On a small crawler, an M16 screw pushes each track's idler outward to keep the rubber track tight, and this part anchors that screw to the track frame. It stands on the flat top of a steel box beam 120 mm wide with 5 mm walls, 33 mm from the beam's end; the screw runs along the beam, 28 mm above its top, with a nut on each side of the part. With all the machine's grip on one track the screw pushes with 11 kN. The track's guide lugs pass 66 mm above the beam, mud gets everywhere, and 600 are needed a year.

The screw pushes 28 mm above the beam, so the part is a short cantilever: 11 kN × 28 mm = 310 N m at its foot. A plate 15 mm thick and 70 mm wide there has a section modulus of 2,625 mm³, which gives about 118 MPa, half the yield of S235.

It is laser cut from plate and welded to the beam. The 70 mm foot leaves 25 mm of beam on each side for the weld. From there the sides run in to a 22 mm radius about the screw, since the bending falls to nothing at that height. The top is 50 mm above the beam, 16 mm under the passing guide lugs.

The hole is 16.4 mm, so the screw slides through freely and the two nuts set and lock it. The faces stay as rolled, which is flat enough for the nuts.

CAD program (CadQuery, mm):

```python
"""Tension lug. The origin is on the screw's axis, 28 above the beam's top, in the face toward the idler; y points up, z along the beam and away from the idler."""

import math
import cadquery as cq


def polar(r, angle, centre=(0, 0)):
    return (centre[0] + r * math.cos(math.radians(angle)), centre[1] + r * math.sin(math.radians(angle)))


BEAM = (120, 50, 5, 10)
BEAM_Z = 157
TENSION_Z = 210
TENSION_LUG_T = 15

foot = BEAM_Z + BEAM[1] / 2 - TENSION_Z
# The flanks run from the foot's corners and touch the round top.
touch = math.degrees(math.atan2(foot, 35) + math.acos(22 / math.hypot(35, foot)))

result = (
    cq.Workplane("XY")
    .moveTo(-35, foot)
    .lineTo(35, foot)
    .lineTo(*polar(22, touch))
    .threePointArc((0, 22), polar(22, 180 - touch))
    .close()
    .extrude(TENSION_LUG_T)
    .faces(">Z")
    .workplane(origin=(0, 0, 0))
    .hole(16.4)
)
```
